- 2,000 a year are needed of the eye by which a hook draws a small sample boat out of a tube furnace.
- The hook is 3 to 5 mm rod and drops in vertically. Its tip needs 8 mm of free depth under the eye.
- Heights are measured down from the boat's rim. The eye's top is level with the rim; the furnace tube's floor is 14.5 mm below it.
- The boat is quartz glass. Its end is a blunt tip, 8 mm wide at the rim and 3 mm thick; the joint may take up to 1.5 mm of that thickness.
- The eye may stand out up to 15 mm beyond the tip.
- Loads: 5 N pull away from the boat, or 5 N downwards from a leaning hook.
- Service: up to 1,100 °C with fast heating, in oxygen or vacuum; washed in dilute nitric acid.

The eye has to stay on a quartz boat through fast heating, so it is quartz glass too, fused into the softened tip without filler. A slice sawn from drawn 12 × 2 mm tube is a closed ring at once, with no bending and no joint of its own.

Its 8 mm hole gives a 5 mm hook 3 mm of play. Bedded 1.2 mm deep, the 12 mm outside meets the tip over a 7.2 mm chord, within the 8 mm available, and stands out 10.8 mm.

A 5 N pull bends the ring by about 0.318 × 5 N × 5 mm = 8 N·mm. Over a modulus of 2.7 mm³ that is 3 MPa, against a design strength near 50 MPa. The slice is 4 mm thick, twice its wall, to stiffen it against a leaning hook, and still leaves 10.5 mm beneath it. Fire-polishing rounds the sawn edges to 0.2 mm.

The part in build123d (millimetres):

```python
"""Pull ring. Z points up from its underside; the boat's rim is at z = 4."""

from build123d import *

RING_D = 12
RING_WALL = 2
RING_T = 4  # bears a hook that leans on it
RING_EDGE_R = 0.2  # fire-polished edges

with BuildPart() as ring:
    with BuildSketch():
        Circle(RING_D / 2)
        Circle(RING_D / 2 - RING_WALL, mode=Mode.SUBTRACT)
    extrude(amount=RING_T)
    fillet(ring.edges().filter_by(GeomType.CIRCLE), RING_EDGE_R)

result = ring.part
```
